A drone's landing leg, a carbon tube of 16 mm, folds up for transport. When it swings down it should snap into a clip that holds it while the user puts in a separate lock screw; that screw, not the clip, takes the landing. The clip sits between two metal cheeks whose inner faces are 24 mm apart, with the tube midway. Taking the tube's axis as datum, the cheeks have two 3.2 mm holes 18.5 mm behind it, 4 mm to each side of the clip's middle along the tube. The leg's pivot is 41 mm along the tube from that middle. It should take at least 1 N m about the pivot to pull the leg out, and no more than 2, so that a hand can do it. It gets dusty and is used daily. 60 a year.

This is a spring that also has to fill the gap between the cheeks, and at 60 a year sintered PA12 does both in one piece.

Two jaws, 3 mm thick, are narrowest 3 mm past the tube's axis. The mouth there is 14.8 mm wide, so each jaw gives way by 0.6 mm. Narrow slots beside the tube free the jaws back to 11 mm behind the axis, which makes them about 14 mm long. The strain at the root is 1.5 × 3 × 0.58 / 14² = 1.3 %, which nylon stands daily. The jaws lie 1 mm inside each cheek, so they have room to open.

I estimate 1.2 N m to pull the leg out, or 29 N at the clip, to be confirmed on the first prints. Behind the jaws the body is the full 24 mm high, so the two M3 bolts clamp the cheeks on it. It is 17 mm long along the tube.

CAD program (FreeCAD, mm):

```python
"""Leg clip."""

import math
import FreeCAD as App
import Part
from FreeCAD import Vector

CLEAR = {2: 2.2, 2.2: 2.4, 2.5: 2.7, 3: 3.2, 4: 4.2}
TUBE_D = 16
CHEEK_GAP = 24
LEG_CLIP_W = 17
LEG_CLIP_BOLT = 18.5
LEG_CLIP_PITCH = 8
LEG_JAW, LEG_JAW_ROOT, LEG_JAW_LIP = 3, 11, 3  # lets go at about 1.2 N m


def both(half):
    """An outline from its half on the +y side."""
    return [(x, -y) for x, y in half] + half[::-1]


width = LEG_CLIP_W
gap = CHEEK_GAP
jaw = LEG_JAW
root = LEG_JAW_ROOT
lip = LEG_JAW_LIP
back = LEG_CLIP_BOLT + 4
bolts = [(x, LEG_CLIP_BOLT) for x in (-LEG_CLIP_PITCH / 2, LEG_CLIP_PITCH / 2)]
bolt_d = 3


def point(x, y):
    """A profile point on the clip's -x side."""
    return Vector(-width / 2, x, y)


def line(points):
    return Part.makePolygon([point(x, y) for x, y in points]).Edges


def arc(a, b, c):
    return Part.Arc(point(*a), point(*b), point(*c)).toShape()


r = TUBE_D / 2
throat = math.sqrt(r * r - lip * lip)
half = [(-lip - 3, r + 1.2), (-lip - 3, r + jaw), (root, r + jaw), (root, gap / 2), (back, gap / 2)]

# the slots behind the jaws run from the tube's bore to the root
slot = r - 0.8
seat = math.sqrt(r * r - slot * slot)
upper = [(0, r), (root, r), (root, slot), (seat, slot)]
lower = [(x, -y) for x, y in upper[::-1]]

# middle of the bore's arc on each jaw
a = math.asin(lip / r) / 2
mid = (-r * math.sin(a), r * math.cos(a))

edges = line(both([(-lip, throat), *half]))
edges.append(arc((-lip, throat), mid, (0, r)))
edges += line(upper)
edges.append(arc((seat, slot), (r, 0), (seat, -slot)))
edges += line(lower)
edges.append(arc((0, -r), (mid[0], -mid[1]), (-lip, -throat)))

clip = Part.Face(Part.Wire(edges)).extrude(Vector(width, 0, 0))
for x, y in bolts:
    clip = clip.cut(Part.makeCylinder(CLEAR[bolt_d] / 2, gap + 2, Vector(x, y, -gap / 2 - 1)))

result = clip
Part.show(result)
```
